Design the left side frame of a tracked pool cleaner: it carries two wheels and ties the tub to the shell. We need 40,000 a year, for chlorinated water.

Datum: x forward from mid-wheelbase, y outboard from the middle plane, z up from the pool floor.

- Wheels: bushes of 24.3 bore at the outer end, widening to 24.9 at y 161.3, keyed, at x ±102.5, z 90, ending at y 191.5. Track load acts at y 183: 80 N up, 24 N toward the other wheel.
- Motor box: its 24 mm spigot at x 50.5, z 90 reaches y 162. Its pinion and the brush's share a ring gear on the front wheel.
- Brush pinion bush: 18 mm at its inner end, y 151, widening to 18.3 at y 164.2, keyed, at x 140.5, z 54.5.
- Tub bosses, ending at y 154.5: (-158, 60), (-45, 30), (45, 30), (108, 117).
- Shell screws: (-148, 108), (0, 135), (128, 135), and one from the front at y 151.5, z 119.
- Lid hinge pin: 4 mm at (-176.5, 97).
- Side cover: two hooks, at x 0, z 29 and 121.

The pump draws on the space inboard; let no water through.

Gear centres matter most here, so one piece holds the front axle, the motor box's socket and the brush pinion's bush. It is moulded in ABS, with slides for the side cover's windows and the front screw's hole.

A 3 mm plate lies on the tub's bosses, with a rim that follows the tub's edge. The axle stubs are part of it, 24 mm across and hollow, so their walls stay near 3 mm and don't sink. 84 N at 22.4 mm from the stub's foot, over about 980 mm³, gives 2 MPa, which leaves plenty for knocks. Lugs at each foot key the wheel's bush. Each stub's foot has a 0.7 mm fillet, for in a sharp corner there a knock could start a crack. On the bush's seat, that fillet would stop the bush's square edge 0.26 mm short, so it lies in a groove round the foot, 0.7 mm deep and 13.2 mm in radius. The groove opens outboard, so it needs no slide, and it leaves 2.3 mm of the 3 mm floor. Each stub's end takes a 4.2 mm screw, with two holes beside it for a retainer's pegs.

The socket is 24.3 mm wide and bevelled inboard, so the spigot finds its way in. The side cover's hooks snap into a tower that is open outboard but closed by the plate, so the pump can't draw water through it.

The part in build123d (millimetres):

```python
"""Left frame."""

import math
from build123d import *

SIDES = (-1, 1)
DRAFT = 1
FINE_DRAFT = 0.6
WALL = 3
CORNER_R, ROOT_R = 1.5, 0.7  # inside corners between walls, and at the roots of ribs and bosses
SUB = Mode.SUBTRACT
PILOT, CLEAR, BOSS = {2.9: 2.3, 3.5: 2.7, 4.2: 3.3}, {2.9: 3.3, 3.5: 3.9, 4.2: 4.6}, {2.9: 6, 3.5: 7.2, 4.2: 8.4}
WHEELBASE, AXLE_Z = 205, 90
AXLE_X = WHEELBASE / 2
WHEEL_Y = 163.5
STUB_D, BUSH_D, STUB_END = 24, 29.6, 191.5
TOWER_W = 24
TOWER_Y = 196
TOWER_WALL = 2.2
TOWER_HOOKS = (-61, 31)
TOWER_HOOK_W = 19
TOWER_CATCH = 184
MODULE = 2
RING_TEETH = 67
PINION_TEETH = 15
GEAR_CENTRES = MODULE * (RING_TEETH - PINION_TEETH) / 2
PINION_Y = 166
SLEEVE_D = 18
SLEEVE_KEY = 3
DRIVE_X = AXLE_X - GEAR_CENTRES
BRUSH_ANGLE = -43
BRUSH_X = AXLE_X + GEAR_CENTRES * math.cos(math.radians(BRUSH_ANGLE))
BRUSH_Z = AXLE_Z + GEAR_CENTRES * math.sin(math.radians(BRUSH_ANGLE))
TUB_Y = 146
TUB_R = 82.5
FLOOR_Z = 13
HOOD_R = 57.5
TUB_FRONT_X = 154
FRAME_Y, FRAME_TOP, FRAME_NOSE_R = 157.5, 143, 75
FRAME_SCREWS = [(-158, 60), (-45, 30), (45, 30), (108, 117)]
NOSE_SCREW_Y = 151.5
NOSE_SCREW_Z = 119
ROOF_START, ROOF_HEADING, ROOF_ARCS = (-186, 85), 88, [(103, 50), (230, 18), (500, 0)]
BODY_Y, HEEL_Z, SILL_Z = 161, 85.5, 126
LID_LAP = 3
SHELL_SCREWS = [(-148, 108), (0, 135), (128, 135)]
HINGE_X = -176.5
HINGE_Z = 97
HINGE_PIN = 4
SPIGOT_D = 24


def tan(degrees):
    return math.tan(math.radians(degrees))


def polar(r, degrees, centre=(0, 0)):
    return centre[0] + r * math.cos(math.radians(degrees)), centre[1] + r * math.sin(math.radians(degrees))


def post(d, root, tip, at=(0, 0), draft=DRAFT):
    """A round post along z, d across at its tip and wider toward its root."""
    h = abs(tip - root)
    base = Plane((*at, root), x_dir=(1, 0, 0), z_dir=(0, 0, tip - root))
    return Solid.make_cone(d / 2 + h * tan(draft), d / 2, h, base) if draft else Solid.make_cylinder(d / 2, h, base)


def pilot(screw, mouth, floor, at=(0, 0)):
    """A deep pilot hole, with draft for its core pin."""
    return post(PILOT[screw] - abs(floor - mouth) * tan(FINE_DRAFT), mouth, floor, at, FINE_DRAFT)


def rod(d, start, end, draft=0):
    """A round post between any two points."""
    way = Vector(end) - Vector(start)
    return post(d, 0, way.length, draft=draft).moved(Plane(start, z_dir=way).location)


def block(x0, x1, y0, y1, z0, z1):
    return Solid.make_box(abs(x1 - x0), abs(y1 - y0), abs(z1 - z0), Plane((min(x0, x1), min(y0, y1), min(z0, z1))))


def pad(length, width, radius, root, tip, at=(0, 0), draft=DRAFT):
    """A rounded rectangle of that size at its root, which narrows toward its tip (or widens, with a negative draft)."""
    with BuildPart() as p:
        for z, less in ((root, 0), (tip, abs(tip - root) * tan(draft))):
            with BuildSketch(Plane((*at, z))):
                if radius:
                    RectangleRounded(length - 2 * less, width - 2 * less, radius - less)
                else:
                    Rectangle(length - 2 * less, width - 2 * less)
        loft(ruled=True)
    return p.part


def across(outline, y0, y1):
    """A side outline, given as (x, z) corners or as a wire at y = 0, drawn out from y0 to y1."""
    wire = outline if isinstance(outline, Wire) else Wire.make_polygon([(x, 0, z) for x, z in outline])
    return Solid.extrude(Face(wire).moved(Pos(0, y0, 0)), (0, y1 - y0, 0))


def lengthwise(points, x0, x1):
    """An end outline of (y, z) corners, drawn out from x0 to x1."""
    return Solid.extrude(Face(Wire.make_polygon([(x0, y, z) for y, z in points])), (x1 - x0, 0, 0))


def path(points, place=lambda a, b: (a, 0, b)):
    """A closed wire of lines through points; an entry of two points is an arc through the first to the second."""
    edges, here = [], points[0]
    for step in [*points[1:], points[0]]:
        if isinstance(step[0], tuple):
            edges.append(Edge.make_three_point_arc(place(*here), place(*step[0]), place(*step[1])))
            here = step[1]
        elif math.dist(here, step) > 1e-6:
            edges.append(Edge.make_line(place(*here), place(*step)))
            here = step
    return Wire(edges)


def between(a, b):
    return Solid.make_loft([a, b], ruled=True)


def inside_corners(part, where=lambda edge: True):
    """Those sharp inside edges of a part that pass the test."""
    sides = {}
    for face in part.faces():
        for edge in face.edges():
            sides.setdefault(edge, []).append(face)
    normals = {edge: [face.normal_at(edge @ 0.5) for face in faces] for edge, faces in sides.items() if len(faces) == 2 and edge.length > 0.01 and where(edge)}
    return [edge for edge, (a, b) in normals.items() if a.cross(b).dot(edge % 0.5) < 0 and a.get_angle(b) > 30]


def rounded_end(solid, end, radius):
    """A solid with the edges of its lowest (0) or highest (-1) face rounded."""
    return solid.fillet(radius, solid.faces().sort_by(Axis.Z)[end].edges())


def rooted(feature, z, radius=ROOT_R):
    """A rib or boss that stands on a level face at z, with the fillet round its root."""
    box = feature.bounding_box()
    under = z + math.copysign(1, z - box.center().Z)
    base = block(box.min.X - 5, box.max.X + 5, box.min.Y - 5, box.max.Y + 5, z, under)
    whole = feature + base
    return whole.fillet(radius, inside_corners(whole, at_height(z))) - base


def at_height(*heights):
    """The test for edges that lie level at one of these heights."""
    return lambda edge: any(all(abs((edge @ t).Z - z) < 0.01 for t in (0, 0.5, 1)) for z in heights)


def roof(s, below=0):
    """The point (x, z) that lies s along the roof line from the heel, and so far below it."""
    (x, z), heading = ROOF_START, ROOF_HEADING
    for radius, last in ROOF_ARCS:
        turn = min(max(math.degrees(s / radius), 0), heading - last)
        x, z = polar(radius, heading - turn + 90, polar(radius, heading - 90, (x, z)))
        s, heading = s - math.radians(turn) * radius, heading - turn
        if heading > last + 1e-9:
            break
    return polar(below, heading - 90, polar(s, heading, (x, z)))


def side_y(z, inset=0):
    """The upright part of the flank, behind the track."""
    return BODY_Y - (z - HEEL_Z) * tan(DRAFT) - inset


REAR_AXLE, FRONT_AXLE, BRUSH_AXLE = (-AXLE_X, AXLE_Z), (AXLE_X, AXLE_Z), (BRUSH_X, BRUSH_Z)


def hood_z(x, radius):
    return BRUSH_Z + math.sqrt(radius**2 - (x - BRUSH_X) ** 2)


def tub_outline(inset, top=150):
    """The tub from the side: a tail that is concentric with the rear wheels, the floor, and the hood over the brushes."""
    tail, hood, floor, front = TUB_R - inset, HOOD_R + inset, FLOOR_Z + inset, TUB_FRONT_X - inset
    heel, brow = polar(tail, 182, REAR_AXLE), polar(hood, 178.5, BRUSH_AXLE)
    points = [(heel[0] - (top - heel[1]) * tan(DRAFT), top), heel, (polar(tail, 215, REAR_AXLE), (-AXLE_X - math.sqrt(tail**2 - (AXLE_Z - floor) ** 2), floor))]
    points += [(brow[0] - (brow[1] - floor) * tan(1.5), floor), brow, (polar(hood, 130, BRUSH_AXLE), (front, hood_z(front, hood))), (front + (top - hood_z(front, hood)) * tan(DRAFT), top)]
    return path(points)


def frame_outline():
    tail, low = TUB_R + 1, FLOOR_Z - 1
    shoulder = [roof(s, WALL + 1.2) for s in (0.2, 28, 56)]
    points = [polar(tail, 183.4, REAR_AXLE), (polar(tail, 215, REAR_AXLE), (-AXLE_X - math.sqrt(tail**2 - (AXLE_Z - low) ** 2), low)), (AXLE_X - 18, low), polar(FRAME_NOSE_R, -90, FRONT_AXLE)]
    points += [(polar(FRAME_NOSE_R, -35, FRONT_AXLE), polar(FRAME_NOSE_R, 15, FRONT_AXLE)), (TUB_FRONT_X - 2.6, NOSE_SCREW_Z - 5.8), (TUB_FRONT_X - 2.6, SILL_Z - 0.3), (146, SILL_Z - 0.3), (138, FRAME_TOP), (-155, FRAME_TOP)]
    return path([*points, shoulder[2], (shoulder[1], shoulder[0])])


def frame_rim(y0, y1, half):
    """The rim that follows the tub's edge, from the plate at y0 to y1."""
    lean = abs(y1 - y0) * tan(DRAFT)
    outer, inner = (between(tub_outline(a).moved(Pos(0, y0, 0)), tub_outline(b).moved(Pos(0, y1, 0))) for a, b in ((-1, -1 + lean), (2, 2 - lean)))
    inner = inner.fillet(CORNER_R, inner.faces().sort_by(Axis.Y)[0 if y0 < y1 else -1].edges())
    return (outer - inner) & across([(-240, 0), (half, 0), (half, NOSE_SCREW_Z), (0, NOSE_SCREW_Z), (0, HEEL_Z - 0.3), (-240, HEEL_Z - 0.3)], -200, 200)


def cover_tower(wall):
    """The side cover's tower, or with no wall the room in it. It is open outboard and shut by the frame's plate, so that no water is drawn in through it."""
    low, high = TOWER_HOOKS
    tower = pad(TOWER_W - 2 * (TOWER_WALL - wall), high - low + 2 * wall, wall, TOWER_Y, FRAME_Y, (0, AXLE_Z + (low + high) / 2), -FINE_DRAFT if wall else FINE_DRAFT)
    return rooted(tower, FRAME_Y) if wall else tower.fillet(0.6, tower.edges().group_by(Axis.Z)[0] + tower.edges().group_by(Axis.Z)[1])


def side_frame():
    """The right one; its inner face lies at y = -inner."""
    inner, out = FRAME_Y - WALL, Plane.XZ.location
    with BuildPart() as p:
        add(across(frame_outline(), -FRAME_Y, -inner))
        add([frame_rim(-inner, -TUB_Y - 0.2, TUB_FRONT_X - 2.7), frame_rim(-FRAME_Y, -BODY_Y, 60)])
        # Axle stubs with lugs, the brush pinion's bearing, the side cover's tower and screw bosses
        adds, cuts = [], []
        foot = WHEEL_Y - 2.2 - ROOT_R  # the floor of a groove round each stub, which keeps the stub's fillet below the wheel bush's seat
        for at in (REAR_AXLE, FRONT_AXLE):
            adds += [post(STUB_D, FRAME_Y, STUB_END, at, FINE_DRAFT), rooted(post(BUSH_D + 4, FRAME_Y, WHEEL_Y - 2.2, at), FRAME_Y, CORNER_R) - post(STUB_D + 2.4, WHEEL_Y - 2.2, foot, at), pad(28.4, 4, 0, foot, WHEEL_Y + 0.5, at)]
            cuts += [rounded_end(post(STUB_D - 2 * WALL, inner, STUB_END - WALL, at, FINE_DRAFT), -1, ROOT_R) - post(BOSS[4.2], STUB_END, STUB_END - 16, at)]
            cuts += [rounded_end(post(BUSH_D - 2, TUB_Y, WHEEL_Y - 2.2 - WALL, at), -1, CORNER_R), pilot(4.2, STUB_END, STUB_END - 16, at)] + [post(3.3, STUB_END - WALL, STUB_END, (at[0] + k * 7, at[1]), 0) for k in SIDES]
        adds += [post(BUSH_D + 2.4, inner, TUB_Y + 0.2, FRONT_AXLE) - post(2 * HOOD_R + 1, 140, 160, BRUSH_AXLE, 0)]  # it leads the rim round the front stub's hollow
        adds += [rooted(post(SLEEVE_D + 5, root, tip, BRUSH_AXLE), root, CORNER_R) for root, tip in ((FRAME_Y, PINION_Y - 1.8), (inner, PINION_Y - 15))]
        cuts += [post(SLEEVE_D - 0.08, PINION_Y - 1.8, PINION_Y - 15, BRUSH_AXLE, FINE_DRAFT), pad(SLEEVE_KEY + 0.3, 4, 0, PINION_Y - 1.8, FRAME_Y + 1, (BRUSH_X, BRUSH_Z + SLEEVE_D / 2 - 0.7))]
        drive = DRIVE_X, AXLE_Z  # the socket that takes the motor box's spigot
        adds += [rooted(post(SPIGOT_D + 5.5, root, tip, drive), root, CORNER_R) for root, tip in ((FRAME_Y, BODY_Y), (inner, inner - 3.5))]
        cuts += [post(SPIGOT_D + 0.3, inner - 3.5, BODY_Y, drive, FINE_DRAFT), post(SPIGOT_D + 0.3, inner - 3.5, inner - 2.4, drive, 45)]
        adds += [cover_tower(TOWER_WALL), post(8.4, inner, TUB_Y - LID_LAP - 0.6, (HINGE_X, HINGE_Z))]
        adds += [pad(16, 2.4, 0, inner, TUB_Y + 0.2, (HINGE_X + 10, HINGE_Z)), pad(2.4, 12, 0, inner, TUB_Y + 0.2, (HINGE_X, HINGE_Z - 8))]
        cuts += [cover_tower(0), post(HINGE_PIN - 0.05, TUB_Y - LID_LAP - 1, FRAME_Y, (HINGE_X, HINGE_Z), 0)]
        cuts += [block(-TOWER_HOOK_W / 2, TOWER_HOOK_W / 2, AXLE_Z + at * 0.95, AXLE_Z + at + math.copysign(5, at), TOWER_CATCH - 4.5, TOWER_CATCH + 0.15) for at in TOWER_HOOKS]
        adds += [rooted(post(BOSS[3.5], inner, inner - 7.5, at), inner) for at in SHELL_SCREWS] + [post(BOSS[3.5], FRAME_Y, side_y(at[1] + 3.6, WALL) + 0.03, at, 0) for at in SHELL_SCREWS if at[1] < 120]
        cuts += [post(PILOT[3.5], inner - 8, FRAME_Y + 1, at, 0) for at in SHELL_SCREWS] + [post(CLEAR[3.5], inner, FRAME_Y, at, 0) for at in FRAME_SCREWS]
        add([out * a for a in adds])
        # In the grooves, only the stub's side is rounded
        in_groove = lambda edge: abs(edge.center().Y + foot) < 0.01
        at_stub = lambda edge: math.dist((abs(edge.center().X), edge.center().Z), FRONT_AXLE) < STUB_D / 2 + ROOT_R
        fillet(inside_corners(p.part, lambda edge: edge.length > 20 and (at_stub(edge) if in_groove(edge) else edge.center().X > DRIVE_X + SPIGOT_D)), ROOT_R)
        add(out * pad(9, 8, 0, inner, NOSE_SCREW_Y - 3.6, (TUB_FRONT_X - 7.1, NOSE_SCREW_Z), FINE_DRAFT))
        add([out * c for c in cuts] + [rod(PILOT[3.5], (140, -NOSE_SCREW_Y, NOSE_SCREW_Z), (160, -NOSE_SCREW_Y, NOSE_SCREW_Z))], mode=SUB)
        # The plate's top leans with the shell's flank
        flank = lengthwise([(-side_y(z, WALL), z) for z in (112, 160)] + [(-170, 160), (-170, 112)], -230, 230)
        add(flank - block(-TOWER_W, TOWER_W, -200, 0, 100, SILL_Z - 1), mode=SUB)
    return p.part


with BuildPart() as p:
    add(side_frame())
    mirror(about=Plane.XZ, mode=Mode.REPLACE)

result = p.part
```
